- Job: carry two backup cells inside the fixed base of a robot arm, behind a removable panel.
- Cells: 18.5 mm diameter, 50.5 mm long, 30 g each, side by side, with leads at their ends. They are replaced every few years.
- Datum: the midpoint between two posts on the panel. The posts stand 60 mm apart on a level line, are 12 mm high and 5.5 mm across flats, and have M3 threads.
- Room: everything passes through an opening 76 mm wide and 134 mm high, whose centre is 32 mm above the datum. A circuit board begins 46 mm above the datum.
- Load: the cells' weight, with 5 g for knocks.
- Environment: indoors, dry, some dust.
- Quantity: 400 a year.

Two cells of 30 g at 5 g pull with only 3 N, so a flat plate is enough. I cut it by laser from 2 mm DC01 and zinc-plate it; there are no bends and no tooling.

The plate is 70 x 43 mm, which leaves 3 mm on each side in the 76 mm opening. Two 3.4 mm holes, 60 mm apart, take the M3 screws. They lie beyond the cells' ends, so the heads stay clear of them.

Cable ties hold the cells and can be cut when the cells are changed. Each long edge has two notches, 6 mm wide and 3 mm deep, 24 mm apart. Their floors are 37 mm apart across the plate, the width of the two cells, so a tie runs straight down the cells' sides and cannot slide along. The 12 mm posts leave room for it underneath.

The model, in CadQuery:

```python
"""Battery tray."""

import cadquery as cq

CLEARANCE = {3: 3.4, 4: 4.5, 5: 5.5, 6: 6.6, 8: 9, 10: 11, 12: 13.5, 16: 17.5}  # ISO 273 medium

TRAY_SPOTS = [(30, 0), (-30, 0)]

CELL_D = 18.5
TRAY_T = 2

notches = (
    cq.Workplane("XY")
    .rarray(24, 2 * CELL_D + 10, 2, 2)
    .rect(6, 10)
    .extrude(TRAY_T)
    .edges("|Z")
    .fillet(0.8)
)

tray = (
    cq.Workplane("XY")
    .box(70, 2 * CELL_D + 6, TRAY_T, centered=(True, True, False))
    .edges("|Z")
    .fillet(3)
    .cut(notches)
    .faces(">Z")
    .workplane(origin=(0, 0, TRAY_T))
    .pushPoints(TRAY_SPOTS)
    .hole(CLEARANCE[3])
)

result = tray
```
